Joining a fan's rotor cup to its 12 mm shaft is the task here, 20,000 times a year. From the inner face of the cup's floor, which is 2.5 mm thick with a 20 mm hole and has drain holes beginning at 15.5 mm radius, the shaft starts at -5 mm and its grip is 12.035 mm across and 13 mm long. A bearing's inner ring, 17.1 mm outside, faces the hub at +18 mm; a spring, 14.4 mm inside and 17.6 mm outside, pushes between them with 73 N at 10 mm length. If the rotor is pushed towards the bearing it must stop within 1 mm; its weight puts about 0.6 N·m on the shaft joint.

The hub is welded to a thin steel cup and pressed on a shaft, so it is turned from weldable S235. Its 12 mm bore is finished after welding, because the heat would spoil a press fit made earlier.

A 19.9 mm spigot enters the cup's floor, and a 25 mm collar rests on its inner face. The collar sets the height and squareness, and stays 3 mm inside the drain holes. The bore grips the shaft over the full 13 mm with 0.035 mm of interference.

The collar's end, 8 mm above the floor, is the spring's seat. From it a 14 mm neck rises 9.5 mm inside the spring. It keeps the spring centred with 0.2 mm all round, and ends 0.5 mm short of the bearing, where it stops the rotor. At 14 mm it can touch only the inner ring.

The neck is bored to 12.2 mm, so it clears the shaft and adds nothing to the press.

The model, in CadQuery:

```python
"""Hub. z = 0 is its outer end, 5 mm below the inner face of the cup's floor; z points to the bearing."""

import cadquery as cq

CUP_T = 2.5
CUP_Z = 30.5
HUB_D, HUB_PLAY, HUB_COLLAR_D, HUB_Z, HUB_H = 20, 0.1, 25, 28, 13
STOP_D, STOP_BORE, END_PLAY = 14, 12.2, 0.5  # the hub's neck stops the rotor at the lower bearing
SHAFT_D = 12
BEARING_Z = (51, 98)
CUP_FLOOR = CUP_Z + CUP_T
SPRING_L = BEARING_Z[0] - HUB_Z - HUB_H
HUB_L = HUB_H + SPRING_L - END_PLAY

hub = (
    cq.Workplane("XY")
    .circle((HUB_D - HUB_PLAY) / 2)
    .extrude(HUB_H)
    .edges("<Z")
    .chamfer(0.5)
    # collar
    .faces(">Z")
    .workplane()
    .circle(HUB_COLLAR_D / 2)
    .extrude(-(HUB_Z + HUB_H - CUP_FLOOR))
    # neck
    .faces(">Z")
    .workplane()
    .circle(STOP_D / 2)
    .extrude(HUB_L - HUB_H)
    # bores
    .faces(">Z")
    .workplane()
    .hole(STOP_BORE, HUB_L - HUB_H)
    .faces(">Z")
    .workplane()
    .hole(SHAFT_D)
)

result = hub
```
